Housing for the drives on a rental robot's outer arm. It gets knocked in vans and wiped with damp cloths.

Datum: elbow axis and the chassis's flat rim; the quill is at x −325.
- Rim outline: 42 mm radius round the quill, straight flanks, 146 mm wide at the rear, 55 mm rear corners, ending at x +97.
- Inside: 60 mm square motors at x −87.5 (86 mm high) and −187.5 (103 mm high); cables up to 151 mm near the elbow.
- A 40 mm sleeve round the quill comes out through it, up to 91 mm.
- A user panel, 108 × 58 mm, lies at x −153, 144 mm up, tilted 18 degrees toward the quill. Its fittings reach 25 mm out and 18 mm in.
- The housing must come off with the panel's leads still connected.
- Live parts inside: flame-retardant.
- 400 a year for several years.

The shape is deep, rounded and wanted for years, so a mould pays at 400 a year. The cover is ABS V0 with 3 mm walls, 161 mm high over the cable arch and sloping down to the quill. The sides have 2 degrees of draft, and the outer edges are rounded to 14 mm against knocks. It stands 1 mm inside the rim along its flanks.

Four M5 screws hold it to the rim. Upright flutes, 11 mm wide at the foot, lead a driver down to them from outside, and have 1 degree of draft so that the mould opens straight up.

The panel sits on a flat pad over a window of about 82 × 48 mm. Unscrewed, it passes through edgewise: it is 58 mm wide, and 43 mm deep over its fittings. The four holes for its threaded inserts stand square to the slope. Moulding them would need slides, so they are drilled in a jig.

The quill's hole is 41 to 42 mm, wider below for its 1 degree of draft, and leaves 0.6 to 1.1 mm round the sleeve, without a seal.

The part in build123d (millimetres):

```python
"""Cover."""

import math
from build123d import *

OUTER_LINK = 325  # elbow to quill
CLEAR = {3: 3.4, 4: 4.5, 5: 5.5, 6: 6.6, 10: 11}  # ISO 273 clearance holes


def slope(degrees):
    return math.tan(math.radians(degrees))


def polar(radius, degrees):
    return radius * math.cos(math.radians(degrees)), radius * math.sin(math.radians(degrees))


def corners(dx, dy, x=0, y=0):
    return [(x + i * dx / 2, y + j * dy / 2) for i, j in ((1, 1), (-1, 1), (-1, -1), (1, -1))]


def both_sides(*spots):
    return [(x, side * y) for x, y in spots for side in (1, -1)]


MOULD_DRAFT = 2
BLEND = 0.8
NOSE_R = 42
REAR_X = 97
REAR_R = 55
HALF_W = 73
COVER_H, COVER_WALL, COVER_EDGE, COVER_INSET, COVER_REAR_X = 161, 3, 14, 1, 93
COVER_SLOPE, CROWN_R, CROWN_X, BACK_R, BACK_X, BROW_R, BROW_X = 27, 400, -35, 78, 17, 45, -345
FLUTE_XS = (-276, -53)
FLUTE_D = 11
FLUTE_IN = 7
FLUTE_DRAFT = 1
QUILL_HOLE_D = 41
PANEL_TILT, PANEL_SHIFT, PAD_RISE, PAD_RIM = 18, 6, 1, 5
PANEL_L = 108
PANEL_W = 58
PANEL_CORNER = 5
PANEL_SCREWS = corners(96, 46)
PANEL_WINDOW_L, PANEL_WINDOW_W = 82, 48  # the unscrewed panel goes through it edgewise, and the cover lifts off
INSERT_D = 4.5
CUT = Mode.SUBTRACT
STANDING = (Align.CENTER, Align.CENTER, Align.MIN)
CENTRE = [(0, 0)]


def disc(d, z0, z1, mode=Mode.ADD, at=CENTRE):
    """A round step or bore between two heights, at each of the spots."""
    with Locations(*[(x, y, min(z0, z1)) for x, y in at]):
        Cylinder(d / 2, abs(z1 - z0), align=STANDING, mode=mode)


def rounded(length, width, corner, z=0, x=0, y=0):
    with BuildSketch(Plane.XY.offset(z)) as outline:
        with Locations((x, y)):
            RectangleRounded(length, width, corner)
    return outline.sketch


def tapered(length, width, corner, z0, z1, draft, x=0, y=0):
    """A block with rounded corners that has these sizes at z0 and narrows by its draft toward z1."""
    less = abs(z1 - z0) * slope(draft)
    with BuildPart() as block:
        loft([rounded(length, width, corner, z0, x, y), rounded(length - 2 * less, width - 2 * less, corner - less, z1, x, y)], ruled=True)
    return block.part


def teardrop(nose_r, rear_x, half_w, rear_r, inset, z):
    """Plan of the outer arm's shells: round about the quill, and widening to two rounded rear corners."""
    cx, cy = rear_x - rear_r, half_w - rear_r
    flank = 90 + math.degrees(math.atan2(cy, cx + OUTER_LINK) + math.asin((rear_r - nose_r) / math.hypot(cx + OUTER_LINK, cy)))
    with BuildSketch(Plane.XY.offset(z)) as plan:
        with BuildLine():
            nose = CenterArc((-OUTER_LINK, 0), nose_r - inset, flank, 360 - 2 * flank)
            near = CenterArc((cx, -cy), rear_r - inset, -flank, flank)
            far = CenterArc((cx, cy), rear_r - inset, 0, flank)
            for a, b in ((nose, near), (near, far), (far, nose)):
                Line(a @ 1, b @ 0)
        make_face()
    return plan.sketch


def half_width(x):
    """Of the chassis's rim, along its straight flank."""
    cx, cy = REAR_X - REAR_R, HALF_W - REAR_R
    lean = math.atan2(cy, cx + OUTER_LINK) + math.asin((REAR_R - NOSE_R) / math.hypot(cx + OUTER_LINK, cy))
    return NOSE_R / math.cos(lean) + (x + OUTER_LINK) * math.tan(lean)


COVER_SCREWS = both_sides(*[(x, round(half_width(x) - FLUTE_IN)) for x in FLUTE_XS])
PAD_PLANE = (Pos(CROWN_X, 0, COVER_H - CROWN_R) * Rot(0, -PANEL_TILT, 0) * Pos(PANEL_SHIFT, 0, CROWN_R + PAD_RISE))


def cover_body(wall):
    """The cover's skin, or with a wall the room inside it. Its rim lies on z = 0."""
    crown = Vector(CROWN_X, COVER_H - CROWN_R)
    up = Vector(polar(1, 90 + COVER_SLOPE))
    ridge = crown + up * CROWN_R
    brow = Vector(BROW_X, ridge.Y + (BROW_X - ridge.X) * slope(COVER_SLOPE)) - up * BROW_R
    with BuildPart() as body:
        loft([teardrop(NOSE_R, COVER_REAR_X, HALF_W, REAR_R, COVER_INSET + wall + z * slope(MOULD_DRAFT), z) for z in (0, COVER_H + 1)], ruled=True)
        with BuildSketch(Plane.XZ):  # side view: brow, slope, crown and back
            with BuildLine():
                back = CenterArc((BACK_X, COVER_H - BACK_R), BACK_R - wall, 0, 90)
                top = CenterArc(crown, CROWN_R - wall, 90, COVER_SLOPE)
                front = CenterArc(brow, BROW_R - wall, 90 + COVER_SLOPE, 90 - COVER_SLOPE)
                Line(back @ 1, top @ 0)
                Line(top @ 1, front @ 0)
                Polyline(front @ 1, ((front @ 1).X, -1), ((back @ 0).X, -1), back @ 0)
            make_face()
        extrude(amount=2 * HALF_W, both=True, mode=Mode.INTERSECT)
        fillet([e for e in body.edges() if e.bounding_box().min.Z > 1 and not (e.geom_type == GeomType.LINE and abs((e % 0).Y) > 0.99)], COVER_EDGE - wall)
        for x, y in COVER_SCREWS:  # flutes that lead a driver down to the screws
            foot, wide = (0 if wall else COVER_WALL), FLUTE_D + 2 * wall
            flute = tapered(wide, HALF_W, wide / 2 - 0.2, foot, COVER_H + 1, -FLUTE_DRAFT, x, y + math.copysign((HALF_W - wide) / 2, y))
            add(flute if wall else flute.fillet(BLEND, flute.edges().group_by(Axis.Z)[0]), mode=CUT)
            if wall:
                fillet([e for e in body.edges(Select.NEW) if e.bounding_box().max.Z > 1], BLEND)
        with BuildPart(mode=Mode.PRIVATE) as pad:  # flat seat of the user panel
            centre = PAD_PLANE.position
            add(tapered(PANEL_L * math.cos(math.radians(PANEL_TILT)) + 2 * (PAD_RIM - wall), PANEL_W + 2 * (PAD_RIM - wall), PANEL_CORNER + PAD_RIM - wall - 1,
                        centre.Z - 30, centre.Z + 30, MOULD_DRAFT, centre.X))
            split(bisect_by=Plane(PAD_PLANE).offset(-wall), keep=Keep.BOTTOM)
            fillet(pad.faces().sort_by(Axis.Z)[-1].edges(), BLEND / 2)
        add(pad.part)
        fillet(body.edges(Select.NEW), BLEND / 2)
    return body.part


def cover_openings():
    centre = PAD_PLANE.position
    with BuildPart() as openings:
        add(tapered(PANEL_WINDOW_L * math.cos(math.radians(PANEL_TILT)) + 3, PANEL_WINDOW_W + 2, PANEL_CORNER, centre.Z - 25, centre.Z + 25, MOULD_DRAFT, centre.X + 1))
        with Locations((-OUTER_LINK, 0, COVER_H / 4)):
            Cone(QUILL_HOLE_D / 2 + COVER_H / 4 * slope(FLUTE_DRAFT), QUILL_HOLE_D / 2, COVER_H / 4, align=STANDING)
        disc(CLEAR[5], 0, COVER_WALL, at=COVER_SCREWS)
    return openings.part


with BuildPart() as cover:
    add(cover_body(0))
    add(cover_body(COVER_WALL), mode=CUT)
    add(cover_openings(), mode=CUT)
    with Locations(PAD_PLANE):
        disc(INSERT_D, -COVER_WALL, 0, CUT, PANEL_SCREWS)

result = cover.part
```
